- Carries a robot vacuum's drive wheel and turns it.
- All distances run outward from the hub's inner face, where the axle must stop against the hub. That face is the floor of a recess 10 mm across and 1.8 deep.
- 0 to 9.0: wheel hub, bore 3.93, must not slip.
- 9.1 to 17.1: plain bush, bore 4.00, running fit.
- 17.2 to 28.0: gear. Its bore is 3.3 over the last 6 mm and must not slip; its first 0.6 mm is 4.17 wide.
- 28.2 to 29.7: outer support, bore 3.5, running fit.
- Torque: 0.12 N m running, 0.7 stalled, at 90 rpm. The wheel carries up to 15 N.
- Damp floors, dust.
- Two per robot, 200,000 a year.

At 200,000 a year a stepped pin with a head is cheapest to form from wire without cutting, so the axle is cold headed in C10C steel. Knurls then grip the hub and gear, and nickel plating keeps off rust.

A smooth axle would slip in a stall. The nylon hub presses on it with about 7 MPa, which at a friction of 0.2 holds 0.2 × 7 × π × 3.97² × 9 / 2 = 310 N mm of the 700. Two straight knurls, rolled with 36 ridges each, therefore bite into the plastic: one 4.1 mm across from 1 to 8 mm for the hub, and one 3.5 across from 22.5 to 27.5 mm for the gear. In a stall the hub's ridges, 0.085 mm deep in the nylon, press on it with 700 / (36 × 0.085 × 7 × 2) = 16 MPa. Those in the gear, also nylon, are 0.1 deep and press with 23. Damp nylon yields at about 40. Both knurls stay clear of the running fits.

The head, 6.5 mm across and 1.3 thick, lies sunk in the hub's recess and stops the axle there. The shank is 3.97 mm: 0.04 over the hub's bore, and 0.03 under the bush's. One diameter therefore serves both the press fit and the running fit.

At 17.6 mm it steps down to 3.4, inside the gear's wide mouth. That end is 0.1 over the gear's bore and 0.1 under the outer support's. Its knurl therefore passes through the bush without scraping it.

The thin end carries the whole torque. In a stall its shear stress is 16 × 700 / (π × 3.4³) = 91 MPa, or 99 at the roots of its knurl, about 3.3 mm across, which this steel bears. The axle ends at 29.6 mm with a small chamfer, just inside the support.

CAD program (build123d, mm):

```python
"""Wheel axle."""

from build123d import *

AXLE_D, AXLE_END_D, AXLE_HEAD, AXLE_X = 3.97, 3.4, (6.5, 1.3), (96.6, 114.2, 126.2)
KNURLS, RIDGES = [(4.1, 3.84, 1, 8), (3.5, 3.3, 22.5, 27.5)], 36  # for hub and gear: width across crests and across roots, start, end


def poly(points, r=0):
    """A polygon; a third number at a corner, or r, rounds it."""
    with BuildSketch() as sketch:
        area = sum(a[0] * b[1] - b[0] * a[1] for a, b in zip(points, points[1:] + points[:1]))
        Polygon(*[p[:2] for p in (points if area > 0 else points[::-1])], align=None)
        for p in points:
            if radius := p[2] if len(p) > 2 else r:
                fillet(sketch.vertices().sort_by_distance((*p[:2], 0))[0], radius)
    return sketch.sketch


def turned(profile, at=(0, 0), seam=90):
    """A profile in (r, z), revolved about an upright axis."""
    face = Plane.XZ.location * (poly(profile) if isinstance(profile, list) else profile).faces()[0]
    return Pos(*at) * Rot(0, 0, seam) * Solid.revolve(face, 360, Axis.Z)


(head, high), (x0, x1, x2) = AXLE_HEAD, AXLE_X
with BuildPart() as axle:
    add(turned([(0, -high), (head / 2, -high, 0.3), (head / 2, 0), (AXLE_D / 2, 0), (AXLE_D / 2, x1 - x0 - 0.3), (AXLE_END_D / 2, x1 - x0 + 0.2),
                (AXLE_END_D / 2, x2 - x0 - 0.3), (AXLE_END_D / 2 - 0.3, x2 - x0), (0, x2 - x0)]))
    for crest, root, start, end in KNURLS:  # a collar, with furrows between its ridges
        add(turned([(0, start), (crest / 2, start), (crest / 2, end), (0, end)]))
        section = poly([(root / 2, 0), (root / 2 + 0.15, -0.15), (root / 2 + 0.15, 0.15)]).faces()[0]
        furrow = Pos(0, 0, start - 0.1) * Solid.extrude(section, (0, 0, end - start + 0.2))
        add([Rot(0, 0, 360 * k / RIDGES) * furrow for k in range(RIDGES)], mode=Mode.SUBTRACT)

result = axle.part
```
